Background: a mobile robot's battery stands in an opening of its frame plate and is changed from above. One part holds it down and also carries the computer.

Datum: centre of the opening, on the plate's top face; x lengthwise.
- Battery: 176 long, 170 wide, 7.8 kg; its top is 39.5 above datum. Plugs and handles stand on it from 61 mm either side of the centreline and must stay free.
- A pad of closed-cell EPDM foam, 160 × 92 × 5, lies on the battery and should be squeezed by about a third.
- The plate has M4 threads at (±103, ±30). Posts 14 mm thick stand on it at (±100, ±58).
- The computer weighs 0.95 kg and takes M4 × 6 screws from above at (±72, ±38), through a flange 2 mm thick.
- Part and computer lift out together through a hatch 180 wide.
- Jolts: 2 g upward on the battery.
- 60 a year.

A hat of 2 mm 5052 sheet, laser-cut and bent four times, does both jobs and needs no tooling. It runs lengthwise and is 96 mm wide, so it passes between the plugs and handles, which leave 122 mm free, and its feet pass between the posts, which leave 102 mm.

Its legs stand 182 mm apart inside, 3 mm clear of the battery at each end. The underside of its top is 43 mm above the plate. That leaves 3.5 mm for the 5 mm pad, so screwing down the feet sets the squeeze without any adjustment.

The squeezed pad pushes up all the time. A soft grade of its foam gives about 35 kPa at 30%, which makes 0.035 × 160 × 92 = 515 N. At 2 g the battery adds up to 153 N, so the top must take 668 N. Spread over the pad's 160 mm, that would bend a bare top by 668 / 8 × (2 × 182 − 160) = 17,000 N·mm, or 266 MPa in a 96 × 2 mm section, and 5052-H32 yields at about 160 MPa.

The computer's flat base, screwed on at ±72, keeps the middle from bowing up. The top then bends most at those screws, by 334 × 19 − 33 × 4 = 6,200 N·mm, or 109 MPa across the two holes. So the strap holds with the computer on it, if the pad is of that soft grade. One twice as firm would push with 1,030 N and bring 194 MPa there at 2 g, past yield, so the pad must be ordered with no more than 35 kPa at 30%. Without the computer it must not be screwed down over the battery, as its top may bend for good.

Four 5.4 mm holes take M4 clinch nuts, so the computer is screwed on from above and nobody has to hold nuts underneath. The nuts stand 2 mm down into the pad, and the M4 × 6 screws end level with them, 1.5 mm above the battery. An M4 × 8 would press on the battery's case, so no longer screw may be used.

The part in OpenSCAD (millimetres):

```openscad
// Battery strap. Heights are from the floor: the plate's top face, which is the brief's datum, lies at z = 295.

$fn = 96;
eps = 0.01;

CLEAR_M4 = 4.5;
FRAME_Z = 290;
FRAME_T = 5;
FRAME_TOP = FRAME_Z + FRAME_T;
BELLY_Z = 153;
BELLY_T = 2;
BATTERY = [176, 170, 176];
BATTERY_PLAY = 2;
PAD_GAP = 3.5;
BATTERY_Z = BELLY_Z + BELLY_T + PAD_GAP;
// runs lengthwise, and lifts out through the hatch with the computer on it
STRAP_W = 96;
STRAP_T = 2;
STRAP_FOOT = 18;
STRAP_TOP = BATTERY_Z + BATTERY[2] + PAD_GAP + STRAP_T;
STRAP_SCREWS = [for (x = [-103, 103], y = [-30, 30]) [x, y]];
COMPUTER_HOLES = [144, 76];

t = STRAP_T;
half = BATTERY[0] / 2 + BATTERY_PLAY + 1;

function reversed(points) = [for (i = [len(points) - 1 : -1 : 0]) points[i]];

// An outline that is symmetric about x = 0, from its half at +x.
function mirrored(points) = concat(points, [for (p = reversed(points)) [-p[0], p[1]]]);

// A quarter turn about c, from angle a to angle b.
function arc(c, r, a, b) =
    let (n = $fn / 4)
    [for (i = [0 : n]) let (w = a + (b - a) * i / n) c + r * [cos(w), sin(w)]];

// The line through the bent sheet at a height h above its lower face.
function sheet_line(h) = mirrored(concat(
    [[half + t + STRAP_FOOT, FRAME_TOP + h]],
    arc([half + 2 * t, FRAME_TOP + 2 * t], 2 * t - h, 270, 180),
    arc([half - t, STRAP_TOP - 2 * t], t + h, 0, 90)
));

module section() {
    polygon(concat(sheet_line(0), reversed(sheet_line(t))));
}

// A round hole through the sheet whose top face is at z.
module hole(d, z) {
    translate([0, 0, z - t - eps])
        cylinder(d = d, h = t + 2 * eps);
}

difference() {
    rotate([90, 0, 0])
        linear_extrude(height = STRAP_W, center = true)
            section();

    for (p = STRAP_SCREWS)
        translate(p)
            hole(CLEAR_M4, FRAME_TOP + t);

    // for M4 clinch nuts
    for (x = [-1, 1], y = [-1, 1])
        translate([x * COMPUTER_HOLES[0] / 2, y * COMPUTER_HOLES[1] / 2])
            hole(5.4, STRAP_TOP);
}
```
